Please design the left front leg of a toy puppy that rolls on wheels. The leg only appears to walk: it is carried round by the wheel and must never touch the floor.

Datum: the wheel's axle at the toy's middle plane, x forward, y left, z up. The floor is at z = −18.

- **Wheel:** acetal, 36 mm across, outer face at y = 40.5. Its crank eye has a 5.5 mm bore, 6 mm from the axle, from y = 39.0 to 44.25. Behind it is room for a 7 mm head.
- **Flank:** polystyrene, with an upright slot 5.7 mm wide at x = −8, usable from z = 28 to 49 for a peg's axis. The wall lies between y = 40.2 and 43.0, with room for a 10 mm head behind it.

It makes about 1.3 turns a second. A child may pull the paw sideways with 90 N for 10 s. The outer face is glossy tan. 200,000 a year.

Two pegs guide the leg: one turns in the crank eye, and one 42 mm higher and 8 mm back slides in the slot. The leg then lifts 12 mm and rocks about 8° each way. With the sole 6.3 mm below the lower peg and toes 54 mm ahead of it, about 2 mm remains over the floor, or 1.5 mm once the pegs' play is taken up.

A 90 N pull at the sole puts 90 × 48.3 / 42 = 103 N on the lower peg. A screw with a 7 mm washer head holds it, at 7 MPa on the eye. The upper peg takes a 10 mm head.

I choose PP, which is tough and runs dry on both neighbours, moulded as a 1.5 mm shell open toward the body. The pegs are 5.2 mm. Ribs of 0.5 mm brace them and end in shoulders, which leave the eye 0.5 mm of total float. The pegs are cored into the wall, and a 0.4 mm dish round each root guards the glossy face against sinks.

The same face sets the ribs' thickness. They need their 0.55° draft to leave the mould, and over about 19 mm it adds 0.36 mm. From 0.5 mm at the free edge they reach 0.86 mm at the wall, or under 60% of its 1.5 mm. Ribs of 0.85 mm would reach about 1.2 mm, 80% of it, and show as sink lines.

The part in CadQuery (millimetres):

```python
"""Left front leg. The origin lies on the lower peg's axis, at the brief's y = 44.5; x points back, y up and z out from the toy."""

import math
import cadquery as cq

WALL = 1.5
SKIN_DRAFT = 1.5
PILOT_D = 2.15
LEAD_IN = 0.3
PEG_D, PEG_DRAFT, PEG_RIB, PEG_RELIEF, PEG_SHOULDER = 5.2, 0.55, 0.5, 0.4, 5.5  # the slim posts behind glossy faces; their ribs grow to under 60% of the wall


class Lobe:
    def __init__(self, at, radii, blend=1, full=(2, 2), turn=0):
        self.at, self.radii, self.blend, self.full, self.turn = at, radii, blend, full, turn


class Flat:
    """A drafted plane that cuts the lobes before it."""

    def __init__(self, v, h, blend):
        self.v, self.h, self.blend = v, h, blend


LEG_Y, SOLE = 44.5, Flat(-6.3, 0, 4)
FRONT_LEG_LOBES = (
    Lobe((-8, 41, 2), (22, 22.5, 17), full=(2.1, 2.6)),  # shoulder
    Lobe((-4, 19, 2), (19, 28, 17.5), 14, (2.5, 3), turn=4),  # shin
    Lobe((15, 1, 4), (25, 16.5, 16), 10, (2.4, 3.2), turn=-11),  # instep
    Lobe((41, -2, -1), (12, 7.5, 7), 3, (2.4, 2.8)),  # inner toe
    Lobe((41, -3, 7), (13, 7.5, 7.5), 1.5, (2.4, 2.8), turn=-5),  # middle toe
    Lobe((36, -3, 12.5), (14, 7.5, 7.8), 1.5, (2.4, 2.6)),  # outer toe
    SOLE)
FRONT_LEG_MIDDLE = (7, 2)
PAW_STEP_AT = 22
PAW_STEP = 3
PEG_HIGH, PEG_END_Y, PEG_STOP_Y, FRONT_PEG_X = 42, 39.8, 43.5, -8
LEG_RIB_FROM, HEEL_RIB_LONG = 5, 10
WHEEL_Y = 40.5
CRANK_FLOAT = 0.25
CRANK_END_Y = WHEEL_Y - WALL - CRANK_FLOAT


def slope(degrees):
    return math.tan(math.radians(degrees))


def blended(a, b, width):
    return min(a, b) - width / 6 * max(1 - abs(a - b) / width, 0) ** 3


def laid_on(lobe):
    """What one lobe or flat does to the distance from the skin."""
    skirt = slope(SKIN_DRAFT)
    if isinstance(lobe, Flat):
        return lambda so_far, u, v, h: -blended(-so_far, v - lobe.v - skirt * (h - lobe.h), lobe.blend)
    (u0, v0, h0), (a, b, c), (n, m) = lobe.at, lobe.radii, lobe.full
    cos_turn, sin_turn = math.cos(math.radians(lobe.turn)), math.sin(math.radians(lobe.turn))

    def outside(u, v, h):
        u, v, h = u - u0, v - v0, h - h0
        p, q, w = abs(u * cos_turn + v * sin_turn) / a + 1e-9, abs(v * cos_turn - u * sin_turn) / b + 1e-9, max(h / c, 1e-9)
        r = (p ** n + q ** n) ** (1 / n)
        k = (r ** m + w ** m) ** (1 / m)
        steep = math.hypot((r / k) ** (m - 1) * math.hypot((p / r) ** (n - 1) / a, (q / r) ** (n - 1) / b), (w / k) ** (m - 1) / c)
        return (k - 1) / steep + skirt * h

    return lambda so_far, u, v, h: blended(so_far, outside(u, v, h), lobe.blend)


def sculpted(lobes):
    """How far a point lies outside the skin over these lobes."""
    steps = [laid_on(lobe) for lobe in lobes]

    def distance(u, v, h):
        d = 1000
        for step in steps:
            d = step(d, u, v, h)
        return d
    return distance


FRONT_LEG = sculpted(FRONT_LEG_LOBES)


def reach(shape, start, way, wall=0):
    """Where a line from inside meets the skin, or the face that lies wall under it."""
    spot = lambda t: tuple(s + t * w for s, w in zip(start, way))
    off = lambda t: shape(*spot(t)) + wall
    a, b, off_a, off_b = 0, 0.8, off(0), off(0.8)
    while off_b < 0:
        a, off_a, b, off_b = b, off_b, b * 1.2, off(b * 1.2)
    while abs(off_b) > 1e-3 and abs(b - a) > 1e-6:
        t = b - off_b * (b - a) / (off_b - off_a)
        off_t = off(t)
        a, off_a = (b, off_b) if off_t * off_b < 0 else (a, off_a / 2)
        b, off_b = t, off_t
    return spot(b)


def headroom(shape, start):
    """The free length along the pull, from a point inside to the wall."""
    return reach(shape, start, (0, 0, 1), WALL)[2] - start[2]


def evenly(path, count, trials):
    """count points at even steps along path(0 to 1), without its end."""
    spots = [path(k / trials) for k in range(trials + 1)]
    run = [0]
    for a, b in zip(spots, spots[1:]):
        run.append(run[-1] + math.dist(a, b))
    points = []
    for k in range(count):
        s = run[-1] * k / count
        i = max(j for j, length in enumerate(run) if length <= s)
        points.append(path((i + (s - run[i]) / (run[i + 1] - run[i])) / trials))
    return points


def rim(shape, foot, wall, around):
    """The skin's contour at the level of foot."""
    return evenly(lambda t: reach(shape, foot, (-5 * math.cos(math.tau * t), -5 * math.sin(math.tau * t), 0), wall), around, 3 * around)


def loop(p):
    """A smooth closed curve through the points, in four arcs."""
    n = len(p)
    way = lambda k: (p[(k + 1) % n] - p[k - 1]) * (2 / 3) - (p[(k + 2) % n] - p[k - 2]) * (1 / 12)
    arcs = [[k % n for k in range(quarter * n // 4, (quarter + 1) * n // 4 + 1)] for quarter in range(4)]
    return cq.Wire.assembleEdges([
        cq.Edge.makeSpline([p[k] for k in arc], tangents=[way(arc[0]), way(arc[-1])], parameters=list(range(len(arc))), scale=False)
        for arc in arcs])


def skin(shape, foot, crown, wall, around, rings):
    """The solid under the skin, lofted from the level of foot up to the point that lies toward crown; with wall, the room inside it."""
    top = reach(shape, foot, [c - f for c, f in zip(crown, foot)], wall)
    way = lambda spot, t: [(s - f) * math.cos(t * math.pi / 2) + (p - f) * math.sin(t * math.pi / 2) for s, p, f in zip(spot, top, foot)]
    ribs = [evenly(lambda t: reach(shape, foot, way(spot, t), wall), rings, rings) for spot in rim(shape, foot, wall, around)]
    contours = [[cq.Vector(*p) for p in ring] for ring in zip(*ribs)]
    peak = cq.Vector(*top)
    last = [p - peak for p in contours[-1]]
    up = sum((a.cross(b) for a, b in zip(last, last[1:] + last[:1])), cq.Vector(0, 0, 0)).normalized()
    contours.append([peak + (p - up * p.dot(up)) * 0.2 for p in last])
    return cq.Workplane(obj=cq.Solid.makeLoft([loop(points) for points in contours]))


def turned(*corners):
    """A solid of revolution about z, from the corners (radius, z) of its section."""
    return cq.Workplane("XZ").polyline(corners).close().revolve(360, (0, 0, 0), (0, 1, 0))


def hole_room(shape, start):
    """How deep a screw's hole can be cored, from a point inside a skin to its wall."""
    return min(headroom(shape, (start[0] + PILOT_D / 2 * math.cos(k), start[1] + PILOT_D / 2 * math.sin(k), start[2])) for k in range(6))


def peg(shape, start):
    """A slim post behind a glossy face. It is cored into the wall, so that the face doesn't sink."""
    deep = hole_room(shape, start) + PEG_RELIEF - 0.1
    long, r = deep + 15, PILOT_D / 2
    return turned((0, deep), (r - deep * slope(PEG_DRAFT), deep), (r, LEAD_IN), (r + LEAD_IN, 0), (PEG_D / 2 - LEAD_IN, 0), (PEG_D / 2, LEAD_IN),
                  (PEG_D / 2 + long * slope(PEG_DRAFT), long), (0, long)).translate(start)


def peg_relief(shape, start):
    """A dish that thins the wall round a peg's root, for the same end."""
    r = PEG_D / 2 + 0.9
    x, y, z = start
    around = [math.radians(45 * k) for k in range(8)]
    ring = [cq.Vector(*reach(shape, (x + r * math.cos(t), y + r * math.sin(t), z), (0, 0, 1), WALL - PEG_RELIEF)) for t in around]
    up = (ring[0] - ring[4]).cross(ring[2] - ring[6]).normalized()
    floor = (x, y, z + min((spot - cq.Vector(x, y, z)).dot(up) for spot in ring) / up.z)
    dish = turned((0, 0), (r, 0), (r + 1.5, -1.5), (r, -2.5), (0, -2.5))
    return cq.Workplane(obj=dish.val().moved(cq.Location(cq.Plane(origin=floor, normal=up))))


def peg_ribs(longs, high):
    """Ribs round a peg, a quarter turn apart, from z = 0 up into the wall."""
    ribs = cq.Workplane()
    start = PEG_D / 2 - 0.7
    growth = 2 * high * slope(PEG_DRAFT)
    for k, long in enumerate(longs):
        rib = (
            cq.Workplane()
            .rect(long - start, PEG_RIB)
            .workplane(offset=high)
            .rect(long - start + growth, PEG_RIB + growth)
            .loft(ruled=True)
            .translate(((start + long) / 2, 0, 0))
        )
        ribs = ribs.union(rib.rotate((0, 0, 0), (0, 0, 1), 90 * k))
    return ribs


def rib_slope(rise):
    """What is left of a peg's ribs near it: a shoulder on z = 0, from which their edges climb by rise."""
    return turned((0, 0), (PEG_SHOULDER, 0), (PEG_SHOULDER + 1.5 * rise, rise), (0, rise))


def leg_skin(wall):
    low = -2 * PAW_STEP
    return skin(FRONT_LEG, (*FRONT_LEG_MIDDLE, low - wall), (*FRONT_LEG_MIDDLE, 20), wall, 144, 36)


def make_right_front_leg():
    """A right leg, open toward the body. Its lower peg turns in the wheel's crank eye, where a screw in its end keeps it, and its upper one slides in the flank."""
    stop, apart = PEG_STOP_Y - LEG_Y, math.hypot(FRONT_PEG_X, PEG_HIGH)
    pegs = ((0, 0, CRANK_END_Y - LEG_Y), (FRONT_PEG_X, PEG_HIGH, PEG_END_Y - LEG_Y))
    upright = -math.degrees(math.atan2(FRONT_PEG_X, PEG_HIGH))

    rib_room = (
        cq.Workplane()
        .box(200, 200, 30, centered=(True, True, False))
        .union(rib_slope(LEG_RIB_FROM).translate((0, 0, -LEG_RIB_FROM)))
        .union(rib_slope(LEG_RIB_FROM - stop).translate((FRONT_PEG_X, PEG_HIGH, stop - LEG_RIB_FROM)))
        .translate((0, 0, LEG_RIB_FROM))
    )

    # ribs brace the pegs and end in shoulders, against the crank eye and the flank
    low_ribs = peg_ribs((HEEL_RIB_LONG, apart / 2 + 1, HEEL_RIB_LONG, HEEL_RIB_LONG), 24)
    high_ribs = peg_ribs((apart, apart, apart, apart / 2 + 1), 24)
    posts = (
        low_ribs.rotate((0, 0, 0), (0, 0, 1), upright).translate((0, 0, stop))
        .union(high_ribs.rotate((0, 0, 0), (0, 0, 1), upright).translate((FRONT_PEG_X, PEG_HIGH, stop)))
        .intersect(rib_room)
    )
    for start in pegs:
        posts = posts.union(peg(FRONT_LEG, start))

    hollow = (
        cq.Workplane(origin=(0, 0, -PAW_STEP - 20))
        .box(200, 200, 20, centered=(True, True, False))
        .union(
            cq.Workplane(origin=(PAW_STEP_AT - 100, 0, PAW_STEP - 20))
            .box(100, 200, 20 - PAW_STEP, centered=(False, True, False))
        )
        .union(leg_skin(WALL))
    )
    for start in pegs:
        hollow = hollow.union(peg_relief(FRONT_LEG, start))

    return leg_skin(0).cut(hollow.cut(posts))


result = make_right_front_leg().mirror("YZ")
```
